- Hollow shaft on which an inspection camera hangs and turns without end; it is also driven through it.
- Datum: the camera's top face, on the axis; up is positive.
- Camera: four M3 inserts on a 48 circle. Weight under 10 N.
- Pinion: module 0.8, 18 teeth, 20°, axis 40 away, drive 0.33 N m at the spindle, little backlash wanted.
- Two bearings 20 × 32 × 7, from 15 to 29, in a fixed housing whose underside is at 12. A rubber lip seal for a 23.5 mm seat, 6 wide, closes against that face.
- The spindle hangs from the upper bearing's inner ring.
- Inside: a 9.8 mm cable socket from 6 to 16, glued in; a 12.5 mm slip ring that comes down from above to 20.
- Unlubricated gears, damp air. 60 a year.

Centres of 40 mm with an 18-tooth pinion call for 82 teeth: 0.8 × 100 / 2 = 40. I cut them on the spindle itself, since a separate gear would add a joint and its runout. The gear is 6 wide and 67.2 across its tips. The four camera screws pass through its web.

The tooth force is only 0.33 / 0.0328 = 10 N, so 6061 is strong enough. Dry running is the harder demand, and the piece is hard anodised for it. The teeth are thinned by 0.05 mm for backlash.

Above the gear the shaft steps down once. A 23.5 mm collar from 6 to 15 seats the seal and shoulders the lower bearing, and 20 mm carries both bearings. A circlip in a 19 mm groove at 29 rests on the upper inner ring and holds the weight.

The bore is 10 mm up to 16, for the socket, then 14, which clears the slip ring by 0.75 all round.

CAD program (CadQuery, mm):

```python
"""Pan spindle."""

import math
import cadquery as cq

CLEAR = {2.5: 2.9, 3: 3.4, 4: 4.5, 5: 5.5, 6: 6.6, 8: 9}
MODULE = 0.8
PAN_TEETH = 82
BACKLASH = 0.05
SPINDLE_PCD = 48
V_RING_SEAT = 23.5
RIM = MODULE * (PAN_TEETH + 2) / 2
RIM_WIDTH = 6
EDGE = 0.4  # lead-in chamfers


def tooth_gap(teeth, width):
    """The gap beside the tooth that points along +x; involute teeth, 20 degrees."""
    pitch, pressure = MODULE * teeth / 2, math.radians(20)
    base, root, tip = pitch * math.cos(pressure), pitch - 1.25 * MODULE, pitch + 1.2 * MODULE

    def involute(r):
        return math.sqrt(max(r / base, 1) ** 2 - 1) - math.acos(min(base / r, 1))

    def at(r, side):
        half = (math.pi * MODULE / 2 - BACKLASH) / (2 * pitch) + involute(pitch) - involute(r)
        turn = math.pi / teeth + side * (math.pi / teeth - half)
        return r * math.cos(turn), r * math.sin(turn)

    return (
        cq.Workplane("XY")
        .moveTo(*at(root, -1))
        .threePointArc(at(pitch, -1), at(tip, -1))
        .lineTo(*at(tip, 1))
        .threePointArc(at(pitch, 1), at(root, 1))
        .close()
        .extrude(width)
    )


# seats two 6804 bearings; groove for DIN 471 20
outside = [
    (RIM - EDGE, 0),
    (RIM, EDGE),
    (RIM, RIM_WIDTH - EDGE),
    (RIM - EDGE, RIM_WIDTH),
    (V_RING_SEAT / 2, RIM_WIDTH),
    (V_RING_SEAT / 2, 15 - EDGE),
    (V_RING_SEAT / 2 - EDGE, 15),
    (10, 15),
    (10, 29),
    (9.5, 29),
    (9.5, 30.3),
    (10, 30.3),
    (10, 33 - EDGE),
    (10 - EDGE, 33),
]
bore = [
    (5 + EDGE, 0),
    (5, EDGE),
    (5, 16 - EDGE),
    (5 + EDGE, 16),
    (7, 16),
    (7, 33 - EDGE),
    (7 + EDGE, 33),
]
spindle = (
    cq.Workplane("XZ")
    .polyline(outside + bore[::-1])
    .close()
    .revolve(360, (0, 0, 0), (0, 1, 0))
)

spindle_holes = (
    cq.Workplane("XY")
    .polarArray(SPINDLE_PCD / 2, 45, 360, 4)
    .circle(CLEAR[3] / 2)
    .extrude(RIM_WIDTH)
)

gaps = (
    cq.Workplane("XY")
    .polarArray(0, 0, 360, PAN_TEETH)
    .eachpoint(tooth_gap(PAN_TEETH, RIM_WIDTH).val())
)

result = spindle.cut(spindle_holes).cut(gaps)
```
